The camera fork has a flat cheek on each side, 31 mm from the roll axis, and each needs a watertight lid. It's 400 a year, one design for both. Distances run from the camera's swing axis.

The fork's round is 90 mm in diameter, narrowing to 74 between 54 and 69.5 mm behind; its front is 39 mm ahead. Seen square to the cheek, the front corners have a 12 mm radius, off sides 37.5 mm from the centreline. The lid should carry that round on. The cheek has M2.5 threads at 31 mm ahead on centre, and at 13 ahead and 51 behind, 25.5 to each side. Its O-ring runs round 44 × 87 mm, centred 23 mm behind.

Heights over the cheek: swing shaft end 9.5 mm on the axis, with springs and nut about 10 mm across; the wheel under them 4.8 mm, 21 mm across; a motor 7.8 mm, from 21 to 53 behind, up to 19.5 off centre; two round-topped blocks 8.4 mm, 13.5 off centre, ahead and behind. Wires come up 61 behind.

The lid is a slice of the fork's own 90 mm round, so the head stays smooth as it rolls. It is milled from 6061 plate, inside first and then the crown with a ball cutter. The flat rim seats metal on metal over the O-ring, so tightening can't over-squeeze it.

There is little height, so the inside is stepped to follow what lies under it: 8.1 mm over the motor, 8.8 over the blocks and a 13 mm round pocket 10.5 deep over the shaft. The wire way at the rear is only 5 mm deep. One deep room would break through the crown near its sides. As it is, the wall is 1.1 mm at its thinnest, along the room's edge, and 3.5 over the shaft.

Screw heads sink onto seats 2.5 mm above the cheek. At the outer edge of the four side heads the crown is only 4.4 mm up, so ordinary M2.5 cap heads, 2.5 mm high, would stand about 0.4 mm proud of the round. The lid is therefore held by M2.5 cheese-head screws with a hexalobular socket, ISO 14580. Their heads are 1.85 mm high at most, so they end 4.35 mm above the cheek, just within the round. The front screw has room for a cap head, but all five are alike, so that a tall one can't end up at the side. The front is bevelled. The room is symmetrical about the centreline, so the same lid covers the other cheek, turned over.

The model, in FreeCAD:

```python
"""Cheek cover. The origin is on the roll axis, 86 mm behind the swing axis; z points forward and y out of the cheek, which is AFT here."""

import math

import FreeCAD as App
import Part
from FreeCAD import Vector

CLEAR = {1.6: 1.8, 2: 2.4, 2.5: 2.9, 3: 3.4, 4: 4.5, 5: 5.5, 6: 6.6, 8: 9}  # ISO 273 medium
AFT = Vector(0, 1, 0)
SIDES = (1, -1)  # left, right
HEAD_D, FORK_FRONT, FORK_CORNER, FORK_FLAT, SWING_Z = 90, 125, 12, 42, 86
FORK_SHOULDER, FORK_CONE = (74, 16.5), 32
CHEEK_OUT = 31
COVER_BEVEL = (32.5, 17)  # the bevel's foot and its run
CHEEK_BOLTS, CHEEK_BOLT_SEAT = [(0, 117)] + [(s * 25.5, z) for s in SIDES for z in (35, 99)], 33.5  # the side seats take heads 1.9 mm high at most: ISO 14580, not cap heads
WIRE_HOLE_Z = 25
CHEEK_ROOM, CHEEK_ROOFS = (20, 30.5, 104.5, 3.2), (36, 39.1, 39.8)  # half width, back, front and corner; over the wires, the motor and the blocks


def outline(points, y):
    """A flat face at height y through the points (x, z), rounded where a point gives a radius."""
    corners = [Vector(p[0], y, p[1]) for p in points]
    bends = []
    for k, (here, given) in enumerate(zip(corners, points)):
        if len(given) < 3:
            bends.append([here])
            continue
        radius = given[2]
        back = (corners[k - 1] - here).normalize()
        ahead = (corners[(k + 1) % len(corners)] - here).normalize()
        half = back.getAngle(ahead) / 2
        reach = radius / math.tan(half)
        middle = here + (back + ahead).normalize() * (radius / math.sin(half) - radius)
        bends.append([here + back * reach, middle, here + ahead * reach])
    edges = []
    for k, bend in enumerate(bends):
        edges.append(Part.LineSegment(bends[k - 1][-1], bend[0]).toShape())
        if len(bend) == 3:
            edges.append(Part.Arc(*bend).toShape())
    return Part.Face(Part.Wire(edges))


def both_sides(half):
    return half + [(-p[0], *p[1:]) for p in reversed(half)]


def drilled(shape, points, along, d, depth):
    for at in points:
        shape = shape.cut(Part.makeCylinder(d / 2, depth, at, along))
    return shape


def pad(x0, x1, y0, y1, radius):
    return [(x0, y0, radius), (x1, y0, radius), (x1, y1, radius), (x0, y1, radius)]


def fork_tip():
    """Seen from above: the root has a flat on each side, and the cheeks' front corners are round."""
    return both_sides([(FORK_FLAT, 0), (FORK_FLAT, 70), (37.5, 70), (37.5, FORK_FRONT, FORK_CORNER)])


def cheek_room():
    """Seen from above: the dry room under a cheek cover, with the wire way behind it."""
    half, back, front, corner = CHEEK_ROOM
    return both_sides([(5, WIRE_HOLE_Z - 3.5, 3.5), (5, back, 2), (half, back, corner), (half, front, corner)])


base, (foot, run) = CHEEK_OUT, COVER_BEVEL
shoulder_d, shoulder_z = FORK_SHOULDER
cover = Part.makeCone(shoulder_d / 2, HEAD_D / 2, FORK_CONE - shoulder_z, Vector(0, 0, shoulder_z))
cover = cover.fuse(Part.makeCylinder(HEAD_D / 2, FORK_FRONT - FORK_CONE, Vector(0, 0, FORK_CONE)))

side = [(base, 0), (HEAD_D / 2 + 1, 0), (HEAD_D / 2 + 1, FORK_FRONT - run), (foot, FORK_FRONT), (base, FORK_FRONT)]
side_face = Part.Face(Part.makePolygon([Vector(-HEAD_D, y, z) for y, z in side + side[:1]]))
cover = cover.common(side_face.extrude(Vector(2 * HEAD_D, 0, 0)))
cover = cover.common(outline(fork_tip(), 0).extrude(AFT * HEAD_D)).removeSplitter()

rooms = (cheek_room(), pad(-CHEEK_ROOM[0], *CHEEK_ROOM), pad(-16.5, 16.5, 71, 101, CHEEK_ROOM[3]))
for room, roof in zip(rooms, CHEEK_ROOFS):
    cover = cover.cut(outline(room, base).extrude(AFT * (roof - base))).removeSplitter()

cover = drilled(cover, [Vector(0, base, SWING_Z)], AFT, 13, 41.5 - base)
cover = drilled(cover, [Vector(x, base, z) for x, z in CHEEK_BOLTS], AFT, CLEAR[2.5], 20)
cover = drilled(cover, [Vector(x, CHEEK_BOLT_SEAT, z) for x, z in CHEEK_BOLTS], AFT, 5.5, 20)

result = cover.removeSplitter()
Part.show(result)
```
